A bench vessel, 4,000 a year, holds two upright gel cassettes in at most 1 litre of buffer, 85 mm deep from the bench, while users watch the dye; its lid rests 122 mm up, must fit one way only and pulls off against 14 N of friction. From the bench and the tank's centre, the cassettes (150 x 106 x 5.3 mm, gel 133 wide and open at the foot) stand at y ±36 with their feet at 7 mm, and each has a chamber 138 x 20 x 28 mm at its top, toward the middle. Wire frames take 2.9 mm screws at (±78, ±14), 108 up; M4 posts at (±78, 0) clamp a plate 109 up on the right and a spring plate 110.1 up on the left, both kept square at x ±87.5, and the spring's knees need support at y ±15.5, 104 up. Four feet, 10 mm across and 2 mm high, are glued under the vessel at (±66, ±36).

Seeing the dye calls for a clear vessel, and a seam could leak, so this is one straight-pull moulding in polycarbonate with 3 mm main walls. A hollow saddle between the troughs rises to 68 mm and displaces about 0.42 litre. Slots hold the cassettes' edges: 5.6 mm wide at the foot, opening with draft to 7.4. Their ledges start at x 70.5, outside the gel.

Pedestals at both ends rise to 100 mm, above the buffer, and carry the bosses for frames, posts, pegs and spring stops. The insert holes are 9 mm deep and end no lower than the pedestals' tops, so nothing pierces the wet wall. The left end reaches 20 mm further out than the right, which makes the lid fit one way. Two tabs, 36 mm wide, stand 12.5 mm above the rim, where thumbs hold the tank down against the lid's pull.

The model, in CadQuery:

```python
"""Tank."""

from math import radians, tan
import cadquery as cq

WALL = 3
DRAFT = 1
SLOPE = tan(radians(DRAFT))
BASE, RIM, FILL_LINE = 2, 122, 85
TUB = (BASE, -82.5, 82.5, 48), (RIM, -94, 94, 54)
BAYS = (BASE, -63, 63, 60), (RIM, -70, 70, 67.5)
POCKET = (62, -111, -74, 51), (RIM, -115.5, -73, 54)
END_WEBS = (17, -94.5, 94.5, 23.2), (RIM, -95.5, 95.5, 24.2)
FILL_STEP = (FILL_LINE, -61, 61, 65.8), (98, -61.2, 61.2, 66)
TANK_R, BASE_R, ROOM_R = 3.5, 2.5, 1.5
TUNNEL_W, TUNNEL_TOP, TUNNEL_END = 21, 65, 92.6
PEDESTAL_X, PEDESTAL_TOP = 71, 100
TAB_W, TAB_H, TAB_R = 18, 12.5, 3.5
TAB_XS = POCKET[1][1] + WALL / 2, END_WEBS[1][2] - WALL / 2
FOOT_D, FOOT_X, FOOT_Y, FOOT_RING, FOOT_RING_H = 10, 66, 36, 14, 0.8
CASSETTE_Y, LEDGE = 36, 7
SLOT_W, SLOT_BACK, SLOT_LIP, SLOT_WALL, LEAD_IN = 5.6, 75.5, 70.5, 3.7, 0.5
RAIL_END, RAIL_LEAN = 97, 0.9
TOWER_X = 78
PILOT = 2.4
INSERT_D, INSERT_L = 5, 8  # an M4 heat-set insert's hole; its knurl stands beyond and melts in
PLATE_T = 1.5
CONTACT_X = -87.5
EAR_Y, EAR_Z, EAR_BOSS, PLUG_BOSS = 14, 108, 7, 10
LINK_Z = 110.5
PEG_D = 2
PEG_POST = 4.4
STRIP_T = 0.4
STOP_Y = 15.5
STOP_TOP = 104


def drafted(low, high, corner=0, bottom=0, top=0):
    """A box that leans from one row to the other, with radii on its corners and its bottom or top edges."""
    (z0, a0, b0, y0), (z1, a1, b1, y1) = low, high
    box = (
        cq.Workplane("XY", origin=(0, 0, z0))
        .moveTo((a0 + b0) / 2, 0)
        .rect(b0 - a0, 2 * y0)
        .workplane(offset=z1 - z0)
        .moveTo((a1 + b1) / 2, 0)
        .rect(b1 - a1, 2 * y1)
        .loft(ruled=True)
    )
    for edges, radius in (("not(<Z or >Z)", corner), ("<Z", bottom), (">Z", top)):
        if radius:
            box = box.edges(edges).fillet(radius)
    return box


def inside(rows, floor=0):
    """The rows of the room in a drafted box."""
    (z0, *low), (z1, *high) = rows
    out = []
    for z in (z0 + floor, z1):
        x0, x1, y = (a + (b - a) * (z - z0) / (z1 - z0) for a, b in zip(low, high))
        out.append((z, x0 + WALL, x1 - WALL, y - WALL))
    return out


def post(d, height, at):
    """A round boss that narrows from its root."""
    return cq.Solid.makeCone(d / 2, d / 2 - height * SLOPE, height, cq.Vector(*at))


def placed(part, places):
    """Copies of a part at the given locations."""
    return cq.Workplane("XY").newObject([part.val().moved(place) for place in places])


ENDS = [cq.Location((0, 0, 0), (0, 0, 1), turn) for turn in (0, 180)]
RAILS = [cq.Location((0, y, 0), (0, 0, 1), turn) for turn in (0, 180) for y in (CASSETTE_Y, -CASSETTE_Y)]
EARS = [(x, y) for x in (TOWER_X, -TOWER_X) for y in (EAR_Y, -EAR_Y)]
FEET = [(x, y) for x in (FOOT_X, -FOOT_X) for y in (FOOT_Y, -FOOT_Y)]
SEATS = (1, LINK_Z - PLATE_T), (-1, LINK_Z - STRIP_T)


def tunnel(top, start, wall=0):
    """Rows of the steel that stands between the troughs, or of the wall round it."""
    top, start, end, side = top + wall, start - wall, TUNNEL_END + wall, TUNNEL_W + wall
    lean = top * SLOPE
    return (0, start, end, side), (top, start + lean / 2, end - lean / 2, side - lean)


def upright(z0, z1, x0, x1, y, lean=RAIL_LEAN):
    """A rail, slot or core whose sides close by lean on its way up."""
    return drafted((z0, x0, x1, y), (z1, x0 + lean, x1 - lean, y - lean))


def tank_hull():
    hull = (
        drafted(*TUB, TANK_R)
        .union(drafted(*BAYS, TANK_R))
        .union(drafted(*POCKET, TANK_R, bottom=BASE_R))
        .union(drafted(*END_WEBS, 1))
        .union(drafted(*FILL_STEP))
    )
    # Saddle between the troughs, and the cores of pedestals and slot rails
    hull = hull.cut(drafted(*tunnel(TUNNEL_TOP, -TUNNEL_END)))
    hull = hull.edges("<Z").fillet(BASE_R)
    pedestal = drafted(*tunnel(PEDESTAL_TOP - WALL, PEDESTAL_X + WALL), top=1)
    rail = upright(0, PEDESTAL_TOP - WALL, SLOT_BACK + WALL, RAIL_END - WALL, SLOT_W / 2)
    return hull.cut(placed(pedestal, ENDS)).cut(placed(rail, RAILS))


def tank_room():
    room = (
        drafted(*inside(TUB, WALL), ROOM_R)
        .union(drafted(*inside(BAYS, WALL), ROOM_R))
        .union(drafted(*inside(POCKET, WALL), ROOM_R, bottom=1))
        .union(drafted(*inside(END_WEBS, PEDESTAL_TOP - END_WEBS[0][0])))
        .cut(drafted(*tunnel(TUNNEL_TOP, -TUNNEL_END, WALL), top=WALL))
    )
    room = room.edges("<Z").fillet(1)
    room = room.cut(placed(drafted(*tunnel(PEDESTAL_TOP - WALL, PEDESTAL_X + WALL, WALL)), ENDS))
    # Rails, and in each a slot with its ledge and lead-in
    rail = upright(0, PEDESTAL_TOP, SLOT_LIP, RAIL_END, SLOT_W / 2 + SLOT_WALL)
    slot = upright(LEDGE, PEDESTAL_TOP, SLOT_LIP - 1, SLOT_BACK, SLOT_W / 2, -RAIL_LEAN)
    lead_in = upright(PEDESTAL_TOP - 5, PEDESTAL_TOP, SLOT_LIP - 1, SLOT_BACK, SLOT_W / 2, -RAIL_LEAN - LEAD_IN)
    return room.cut(placed(rail, RAILS)).union(placed(slot, RAILS)).union(placed(lead_in, RAILS))


tank = tank_hull().cut(tank_room())

# Thumb tabs
for x in TAB_XS:
    tab = drafted((RIM, x - WALL / 2, x + WALL / 2, TAB_W), (RIM + TAB_H, x - WALL / 2 + 0.2, x + WALL / 2 - 0.2, TAB_W - 0.4))
    tank = tank.union(tab.edges(">Z").edges("<Y or >Y").fillet(TAB_R))

# Bosses for the wire frames
for x, y in EARS:
    tank = tank.union(post(EAR_BOSS, EAR_Z - PEDESTAL_TOP, (x, y, PEDESTAL_TOP)))
tank = tank.cut(
    cq.Workplane("XY", origin=(0, 0, EAR_Z)).pushPoints(EARS).circle(PILOT / 2).extrude(PEDESTAL_TOP - EAR_Z)
)

# Bosses for the M4 posts, and the pegs that keep the plate and the spring plate square
for side, seat in SEATS:
    for x, d in ((TOWER_X, PLUG_BOSS), (-CONTACT_X, PEG_POST)):
        tank = tank.union(post(d, seat - PEDESTAL_TOP, (side * x, 0, PEDESTAL_TOP)))
    tank = tank.union(post(PEG_D, PLATE_T, (-side * CONTACT_X, 0, seat)))
    tank = tank.cut(
        cq.Workplane("XY", origin=(side * TOWER_X, 0, seat)).circle(INSERT_D / 2).extrude(-(INSERT_L + 1))
    )

# Stops that carry the spring plate's knees
for side in (1, -1):
    tank = tank.union(post(PEG_POST, STOP_TOP - PEDESTAL_TOP, (CONTACT_X, side * STOP_Y, PEDESTAL_TOP)))

# Rings round the feet
tank = tank.union(
    cq.Workplane("XY", origin=(0, 0, BASE))
    .pushPoints(FEET)
    .circle(FOOT_RING / 2)
    .circle(FOOT_D / 2 + 0.5)
    .extrude(-FOOT_RING_H)
)

result = tank
```
